Body of a 250 g hand-thrown flying wing. Datum, in mm: x forward from the motor, y from the centre line, z up from the chord plane.

- Wings: glued to both sides, roots 205 long, 11 thick. Seats underneath, 20 long, at x 86 and 190, reach 12 outward; roof z 2.4.
- Spar: 4 mm tube across at x 106, z 0.6.
- Camera: 20 x 19.5, back at x 261, lead running aft.
- Battery: 45 wide, 24 long, 21 high; front x 254, underside z -10. It leaves aft and upward, and must never hit the camera.
- Hatch: seat z 22, x 55 to 242, 61 wide, lifted by fingertip; magnets 5 x 2 at x 71, y ±9; latch plate 12 x 17 x 1 at x 248.5, z 19.2, under which the hatch's tongue, 14 wide, hooks.
- Belly pan: 77 wide, rim z -10, rising aft to -3.5.
- Servo leads enter at x 133.5; three motor leads behind the hatch; the receiver's aerial, 0.9 thick, leaves upward on the left at x 220.5, y 32.5.
- Cooling air for 11 W.
- Grass landings; 3,000 yearly.

The body must be light, survive grass landings and hold many items in place, so I steam-mould it in EPP bead foam as a shell.

The mould parts at the widest line, where the sides stand upright. The bay opens downward, so one drafted core forms it; a slide forms the camera's pocket. Side walls are 6 mm at the bay's widest line.

The battery's pocket ends at x 256 and the camera's back is at x 261. The 5 mm of foam between them keeps the pack off the camera.

Two keys a side fill the wings' seats and set the wings' height while the glue cures. The spar's slot opens downward, so the tube goes in after the wings.

Air enters through two 5 mm holes drilled in scoops beside the nose. An opening 16 mm wide behind the hatch lets air out, takes the motor leads and admits a fingertip under the hatch.

The model, in build123d:

```python
"""Centre section."""

import functools
import math
from build123d import *

SPAN = 500
DRAFT = 2  # in the pockets of the foam
GLUE = 0.1  # bond line
POD = [(23, 4, 12, -3), (30, 11, 18, -5), (55, 22.5, 25, -9), (90, 32.5, 32.5, -11.5), (130, 39.5, 36, -14), (170, 43, 37.5, -17),
       (205, 42.5, 36.5, -19), (235, 37.5, 32.5, -18.5), (258, 31, 26.5, -15), (273, 25, 20.5, -10), (283, 19.5, 13.5, -7),
       (287, 14, 9.5, -5), (288.5, 9, 6, -3)]
POD_FRAMES = 36
POD_FULL = (2.6, 3)  # how full its section is above and below the chord plane; 2 is an ellipse
THRUST_Z = 5.5
TAIL_X = 5
TAIL = [(TAIL_X, 8.5), (30, 12), (55, 13)]  # cone that carries the motor: x, radius
ROOT_LAND, ROOT_END = 0.7, 235  # the wing roots follow the body's side at this distance, and turn out at this x
KEY_X, KEY_L, KEY_REACH, KEY_TOP, KEY_R = (86, 190), 20, 12, 2.4, 3  # two keys a side; the wing lies on them, which sets its height and incidence
LEAD_X, LEAD_SWEEP = 262, 32.5  # leading edge, produced to the centre line
HINGE_X = 64
HINGE_SWEEP = 12
ROOT_Y = 50
AEROFOIL = [(0, 0, 0, 0, 0, 0), (0.01, 1.6, -1.6, 1.2, -1, 0.6), (0.04, 3.4, -2.6, 2.4, -1.3, 1.2), (0.1, 5.2, -3.2, 3.6, -1.4, 1.6),
            (0.2, 7, -3.5, 4.3, -1.3, 2), (0.35, 8, -3, 4.3, -1.1, 2), (0.5, 7.5, -2, 3.8, -0.9, 2.5), (0.65, 5.8, -1.1, 3.1, -0.9, 3.5),
            (0.8, 4, -0.7, 2.6, -0.9, 5), (0.9, 3, -0.7, 2.3, -0.9, 5), (1, 2.2, -0.8, 2.1, -0.9, 0.5)]
RIB_PITCH, RIB_COUNT, FILLET_W = 7, 37, 20
TRAIL_FLARE, LEAD_FLARE, FLARE_Y = 32, 12, (30, 56)  # both edges curve out to meet the body
SPAR_X = 106
SPAR_Z = 0.6
SPAR_D = 4
SPAR_LENGTH = 360
CHANNEL_W, CHANNEL_TOP, CHANNEL_Y = 5, 1, (28, 63)  # for the servo's lead, under the wing; it also lets air into the bay
ELEVON_CHORD = 26
PLATE_T = 1
SERVO_X = 128
SERVO_L = 20
SERVO_END = 4.5
HATCH = [(55, 0), (58, 7), (67.5, 14), (81, 20), (103, 24.5), (128, 28), (152, 30), (174, 30.5), (195, 30), (216, 27.5), (233, 21), (240.5, 11), (242, 0)]
SEAT_Z, HATCH_GAP = 22, 0.4
OPENING = [(79, 15), (103, 20.5), (128, 24.3), (152, 26.3), (200, 26.3), (221, 23.3), (231, 18), (240.5, 8)]  # half plan inside the seat
BAY = [(43, 10.5), (62, 18.3), (80, 24), (104, 29.5), (130, 33.6), (170, 37), (205, 36.5), (236, 31.5)]
BAY_KNEE, BAY_ROOF, BAY_HAUNCH, BAY_R = 9, 18, 3, 3  # its walls lean in above the knee
BULKHEAD_X, POCKET_W, POCKET_TOP = 256, 47.5, 12.3  # the battery's pocket ends at a wall of foam behind the camera
DUCT_W, DUCT_TOP = 30, 16.5  # over the battery, for the cooling air and the camera's lead
FLOOR_Z, PAN_RIM, PAN_REBATE = -10, [(43, -3.5), (200, -10)], 1.2  # the pan's rim bears in a rebate
OUTLET_X, OUTLET_W, OUTLET_Z = (40, 63), 16, 11  # takes the motor's leads and a fingertip under the hatch's tail, and lets cooling air out
KEEPER_X, KEEPER_L, KEEPER_W, KEEPER_Z = 248.5, 17, 12, 19.2  # under the nose's deck, against which the tongue presses it
MAGNET_X, MAGNET_Y, MAGNET_D, MAGNET_T = 71, 9, 5, 2
SCOOP = [(257, 32), (261.5, 22.5), (294, 15), (294, 32)]  # plan of the air scoop under the nose's lip, on each side
SCOOP_Z, INLET_D, INLET_AT, INLET_WAY, INLET_DEPTH = 7, 5, (260.3, 25, 2.5), (-1, -1, 0), 9
COAX_D, COAX_AT, COAX_WAY, COAX_DEPTH = 6, (4, 4), (-1, 0.35, 1), 19  # through the bulkhead, from the camera's back to the duct
AERIAL_D, AERIAL_AT, AERIAL_WAY, AERIAL_DEPTH = 2.5, (220.5, 32.5, 25), (-0.4, -0.5, -0.8), 15
CAMERA_X = 261
CAMERA_Z = 0.5
CAMERA_W = 20
CAMERA_H = 19.5
CAMERA_SILL = 5  # the foam under the camera ends this far ahead of its back
BATTERY = (24, 45, 21)
SPLICE_AT, SPLICE_SLOPE, SPLICE_D, SPLICE_LENGTH = (27, 0, 23.5), 22, 3.2, 15
SPLICE_PITCH = 3.25  # each phase has a bullet connector in a sleeve of its own; the sleeves are bedded in the body, clear of the propeller
BULLET_COLLAR = 4
CHANNEL_X = SERVO_X + SERVO_L / 2 - SERVO_END
LOW, HIGH = -30, 50  # below and above all foam


def lead_x(y):
    return LEAD_X - y * math.tan(math.radians(LEAD_SWEEP))


def hinge_x(y):
    return HINGE_X - y * math.tan(math.radians(HINGE_SWEEP))


def across(y):
    """The plane of a rib: sketches on it are drawn in x and z."""
    return Plane.XZ.offset(-y)


def both_sides(half):
    """A closed plan from the points of its left half."""
    return [*((x, -y) for x, y in half), *((x, y) for x, y in reversed(half) if y)]


def even(rows, count):
    """Rows at even steps, on curves that pass through the given ones and never overshoot them."""
    steps = [math.dist(a, b) for a, b in zip(rows, rows[1:])]
    rates = [[(v - u) / h for u, v in zip(a, b)] for a, b, h in zip(rows, rows[1:], steps)]
    slopes = [rates[0], *([2 * p * q / (p + q) if p * q > 0 else 0 for p, q in zip(a, b)] for a, b in zip(rates, rates[1:])), rates[-1]]
    out = []
    for i in range(count):
        s, k = i * sum(steps) / (count - 1), 0
        while k < len(steps) - 1 and s > steps[k]:
            s, k = s - steps[k], k + 1
        t, h = s / steps[k], steps[k]
        out.append([(1 + 2 * t) * (1 - t) ** 2 * a + t * (1 - t) ** 2 * h * p + t * t * (3 - 2 * t) * b + t * t * (t - 1) * h * q
                    for a, b, p, q in zip(rows[k], rows[k + 1], slopes[k], slopes[k + 1])])
    return out


def frame(x, half, top, belly, count=24):
    """The body's section at x, from the keel round to the keel."""
    points = []
    for k in range(count):
        c, s = math.sin(2 * math.pi * k / count), -math.cos(2 * math.pi * k / count)
        full, high = (POD_FULL[0], top) if s > 0 else (POD_FULL[1], -belly)
        r = (abs(c) ** full + abs(s) ** full) ** (-1 / full)
        points.append(Vector(x, half * r * c, high * r * s))
    ways = [points[(k + 1) % count] - points[k - 1] for k in range(count)]
    for k in (count // 4, 3 * count // 4):
        ways[k] = Vector(0, 0, ways[k].Z)  # upright at the widest line, where the mould parts
    return Wire([Edge.make_spline([*points, points[0]], [way / 2 for way in (*ways, ways[0])], parameters=list(range(count + 1)), scale=False)])


@functools.cache
def pod():
    return Solid.make_loft([frame(*row) for row in even(POD, POD_FRAMES)])


def half_width(x):
    """Of the body with its tail cone, at x."""
    rows = even(POD, POD_FRAMES)
    a, b = next(((a, b) for a, b in zip(rows, rows[1:]) if x < b[0]), rows[-2:])
    return max(a[1] + (b[1] - a[1]) * (x - a[0]) / (b[0] - a[0]), TAIL[0][1])


def rib(y):
    """The wing's section at y, from the trailing edge over the top and back underneath."""
    near, far = FLARE_Y
    nose = lead_x(y) + LEAD_FLARE * min(max(far - y, 0) / (far - near), 1) ** 2
    tail = hinge_x(y) - ELEVON_CHORD - TRAIL_FLARE * (max(far - y, 0) / far) ** 1.3
    out = (y - ROOT_Y) / (SPAN / 2 - ROOT_Y)
    top, under = [], []
    for share, root_top, root_under, tip_top, tip_under, fillet_h in AEROFOIL:
        x = nose + (tail - nose) * share
        swell = fillet_h * min(max(1 - (y - half_width(x)) / FILLET_W, 0), 1.3) ** 2
        top.append(Vector(x, y, root_top + (tip_top - root_top) * out + swell))
        under.append(Vector(x, y, root_under + (tip_under - root_under) * out))
    along = [math.sqrt(row[0]) for row in AEROFOIL]
    skin = Edge.make_spline(top[::-1] + under[1:], parameters=[-t for t in along[::-1]] + along[1:])
    return Wire([skin, Edge.make_line(under[-1], top[-1])])


@functools.cache
def panel():
    """The left wing's loft, from inside the body to beyond the tip."""
    return Solid.make_loft([rib(1 + k * RIB_PITCH) for k in range(RIB_COUNT)])


@functools.cache
def tail_cone():
    with BuildPart() as cone:
        with BuildSketch(Plane(origin=(0, 0, THRUST_Z), x_dir=(1, 0, 0), z_dir=(0, 1, 0))):
            with BuildLine():
                Spline(*TAIL)
                Polyline(TAIL[-1], (TAIL[-1][0], 0), (TAIL_X, 0), TAIL[0])
            make_face()
        revolve(axis=Axis((0, 0, THRUST_Z), (1, 0, 0)))
    return cone.part


@functools.cache
def inside_seam():
    """All that lies between the two wing roots."""
    side = [(x - ROOT_LAND * (x < TAIL[-1][0]), half + ROOT_LAND) for x, half, *_ in even(POD, POD_FRAMES) if x < ROOT_END - 3]
    side.append((ROOT_END, half_width(ROOT_END) + ROOT_LAND))
    with BuildPart() as room:
        with BuildSketch(Plane.XY.offset(LOW)):
            with BuildLine():
                seam = Spline(*both_sides([*side[::-1], (POD[0][0] - 3 * ROOT_LAND, 0)]))
                Polyline(seam @ 1, seam @ 1 + Vector(10, 20), seam @ 1 + Vector(70, 20), seam @ 0 + Vector(70, -20), seam @ 0 + Vector(10, -20), seam @ 0)
            make_face()
        extrude(amount=HIGH - LOW, dir=(0, 0, 1))
    return room.part


def root_keys(gap):
    """The room of the keys, right across the body."""
    with BuildPart() as keys:
        for x in KEY_X:
            with BuildSketch(Plane.XY.offset(KEY_TOP)):
                with Locations((x, 0)):
                    RectangleRounded(KEY_L + 2 * gap, 2 * (half_width(x) + KEY_REACH + gap), KEY_R + gap)
            extrude(amount=LOW - KEY_TOP)
    return keys.part


def hatch_room(gap):
    """The hatch's plan, drafted upward from its seat."""
    middle = (HATCH[0][0] + HATCH[-1][0]) / 2
    half_l, half_w = middle - HATCH[0][0], max(y for _, y in HATCH)
    with BuildPart() as room:
        for z in (SEAT_Z, HIGH):
            grow = gap + (z - SEAT_Z) * math.tan(math.radians(DRAFT))
            points = [(middle + (x - middle) * (1 + grow / half_l), y * (1 + grow / half_w)) for x, y in both_sides(HATCH)]
            with BuildSketch(Plane.XY.offset(z)):
                with BuildLine():
                    Spline(*points, periodic=True)
                make_face()
        loft(ruled=True)
    return room.part


def slot_section(x, width, top):
    """A drafted slot with a round end, open downward."""
    foot = width / 2 + (top - LOW) * math.tan(math.radians(DRAFT / 2))
    with BuildSketch() as section:
        with BuildLine():
            arc = CenterArc((x, top - width / 2), width / 2, 0, 180)
            Polyline(arc @ 1, (x - foot, LOW), (x + foot, LOW), arc @ 0)
        make_face()
    return section.sketch


@functools.cache
def underside_slots():
    """The spar's slot and the servo leads' channels, through wings and centre section."""
    with BuildPart() as slots:
        with BuildSketch(across(0)):
            add(slot_section(SPAR_X, SPAR_D + GLUE, SPAR_Z + SPAR_D / 2))
        extrude(amount=SPAR_LENGTH / 2 + 1, both=True)
        for start in (CHANNEL_Y[1], -CHANNEL_Y[0]):
            with BuildSketch(across(start)):
                add(slot_section(CHANNEL_X, CHANNEL_W, CHANNEL_TOP))
            extrude(amount=CHANNEL_Y[1] - CHANNEL_Y[0], dir=(0, -1, 0))
    return slots.part


@functools.cache
def centre_skin():
    """The body, with the narrow fairings and the keys against which the wing roots are glued."""
    with BuildPart() as skin:
        add(pod())
        add(tail_cone() & inside_seam())
        fairing = panel() & (inside_seam() + root_keys(0))
        add(fairing)
        mirror(fairing, about=Plane.XZ)
    return skin.part


def splice_place(phase):
    """The mouth of a bullet socket; z points to the speed controller."""
    return Location(SPLICE_AT, (0, SPLICE_SLOPE, 0)) * Plane.YZ.location * Pos(phase * SPLICE_PITCH, 0, BULLET_COLLAR + 1)


@functools.cache
def centre_top_pockets():
    """Hatch seat and opening, the outlet, and the seats of the motor's connectors and the magnets."""
    with BuildPart() as pockets:
        add(hatch_room(HATCH_GAP))
        with BuildSketch(Plane.XY.offset(BAY_KNEE)) as opening:
            Polygon(*both_sides(OPENING), align=None)
            offset(amount=(BAY_KNEE - SEAT_Z) * math.tan(math.radians(DRAFT)), kind=Kind.INTERSECTION)
            fillet(opening.vertices(), BAY_R)
        extrude(amount=SEAT_Z + 1 - BAY_KNEE, taper=-DRAFT)
        with BuildSketch(Plane.XY.offset(OUTLET_Z)):
            with Locations((sum(OUTLET_X) / 2, 0)):
                RectangleRounded(OUTLET_X[1] - OUTLET_X[0], OUTLET_W, 2 * BAY_R)
        extrude(amount=SEAT_Z + 7 - OUTLET_Z, taper=-DRAFT / 2)
        with BuildSketch(Plane(splice_place(0))):
            with GridLocations(SPLICE_PITCH, 0, 3, 1):
                Circle((SPLICE_D + GLUE) / 2)
            Rectangle(2 * SPLICE_PITCH + SPLICE_D + GLUE, 2 * SPLICE_D, align=(Align.CENTER, Align.MIN))
        extrude(amount=SPLICE_LENGTH)
        with Locations(*((MAGNET_X, side * MAGNET_Y, SEAT_Z) for side in (1, -1))):
            Cylinder((MAGNET_D + GLUE) / 2, 2 * MAGNET_T)
    return pockets.part


def pan_room(gap):
    """All that lies under the pan's rim, within its plan."""
    pocket = [(BAY[-1][0], POCKET_W / 2), (BULKHEAD_X, POCKET_W / 2)]
    with BuildPart() as room:
        with BuildSketch() as plan:
            Polygon(*both_sides([*BAY, *pocket]), align=None)
            offset(amount=PAN_REBATE + gap, kind=Kind.INTERSECTION)
            fillet(plan.vertices(), BAY_R)
        extrude(amount=-LOW, dir=(0, 0, -1), taper=-DRAFT)
        with BuildSketch(across(0)):
            Polygon((0, PAN_RIM[0][1]), *PAN_RIM, (CAMERA_X, FLOOR_Z), (CAMERA_X, LOW), (0, LOW), align=None)
        extrude(amount=HIGH, both=True, mode=Mode.INTERSECT)
    return room.part


@functools.cache
def centre_under_pockets():
    """The bay, the battery's pocket with the duct and the tongue's slot above it, and the rebate for the belly pan."""
    lean = math.tan(math.radians(DRAFT))
    with BuildPart() as pockets:
        for z, inset in ((FLOOR_Z - 2, (FLOOR_Z - 2) * lean), (BAY_KNEE, BAY_KNEE * lean), (BAY_ROOF, BAY_HAUNCH)):
            with BuildSketch(Plane.XY.offset(z)) as plan:
                Polygon(*both_sides(BAY), align=None)
                offset(amount=-inset, kind=Kind.INTERSECTION)
                fillet(plan.vertices(), BAY_R)
        loft(ruled=True)
        for front, width, top in ((BULKHEAD_X, POCKET_W, POCKET_TOP), (BULKHEAD_X - 0.5, DUCT_W, DUCT_TOP),
                                  (KEEPER_X + KEEPER_W / 2 + GLUE, KEEPER_L + 2 * GLUE, KEEPER_Z + PLATE_T)):
            with BuildSketch(Plane.XY.offset(top)):
                with Locations((front, 0)):
                    RectangleRounded(BATTERY[0] + 2 * BAY_R, width, 1.5, align=(Align.MAX, Align.CENTER))
            extrude(amount=FLOOR_Z - 1 - top)
        add(pan_room(GLUE))
    return pockets.part


@functools.cache
def centre_nose_pocket():
    """The camera's pocket, open forward. The bulkhead behind it bears the camera's whole back."""
    with BuildPart() as pocket:
        with BuildSketch(Plane.YZ.offset(CAMERA_X)):
            with Locations((0, CAMERA_Z)):
                RectangleRounded(CAMERA_W + GLUE, CAMERA_H + GLUE, 1)
        extrude(amount=POD[-1][0] + 5 - CAMERA_X, taper=-DRAFT / 4)
    return pocket.part


@functools.cache
def centre_scoops():
    """The two air scoops, and the gap under the lens, all open downward."""
    with BuildPart() as scoops:
        with BuildSketch(Plane.XY.offset(SCOOP_Z)) as plan:
            Polygon(*SCOOP, align=None)
            fillet(plan.vertices().sort_by_distance((*SCOOP[1], SCOOP_Z))[0], BAY_R)
        extrude(amount=SCOOP_Z - LOW, dir=(0, 0, -1), taper=-DRAFT)
        mirror(about=Plane.XZ)
        with BuildSketch(Plane.XY.offset(CAMERA_Z - CAMERA_H / 4)):
            with Locations((CAMERA_X + CAMERA_SILL, 0)):
                Rectangle(2 * CAMERA_W, CAMERA_W + 0.5, align=(Align.MIN, Align.CENTER))
        extrude(amount=-CAMERA_H, taper=-DRAFT)
    return scoops.part


def centre_holes():
    """Drilled after moulding: mouth, way, diameter and depth of the two air inlets and of the holes for the aerial and the camera's lead."""
    flip = lambda v: (v[0], -v[1], v[2])
    return [(INLET_AT, INLET_WAY, INLET_D, INLET_DEPTH), (flip(INLET_AT), flip(INLET_WAY), INLET_D, INLET_DEPTH),
            (AERIAL_AT, AERIAL_WAY, AERIAL_D, AERIAL_DEPTH), (tuple(Vector(CAMERA_X, *COAX_AT) - Vector(COAX_WAY) * COAX_D / 2), COAX_WAY, COAX_D, COAX_DEPTH)]


@functools.cache
def make_centre_section():
    with BuildPart() as centre:
        add(centre_skin())
        add(centre_under_pockets(), mode=Mode.SUBTRACT)
        add(centre_top_pockets(), mode=Mode.SUBTRACT)
        add(centre_nose_pocket(), mode=Mode.SUBTRACT)
        add(centre_scoops(), mode=Mode.SUBTRACT)
        add(underside_slots(), mode=Mode.SUBTRACT)
        for mouth, way, d, depth in centre_holes():
            with BuildSketch(Plane(origin=mouth, z_dir=way).offset(-d)):
                Circle(d / 2)
            extrude(amount=depth + d, mode=Mode.SUBTRACT)
    return centre.part


result = make_centre_section()
```
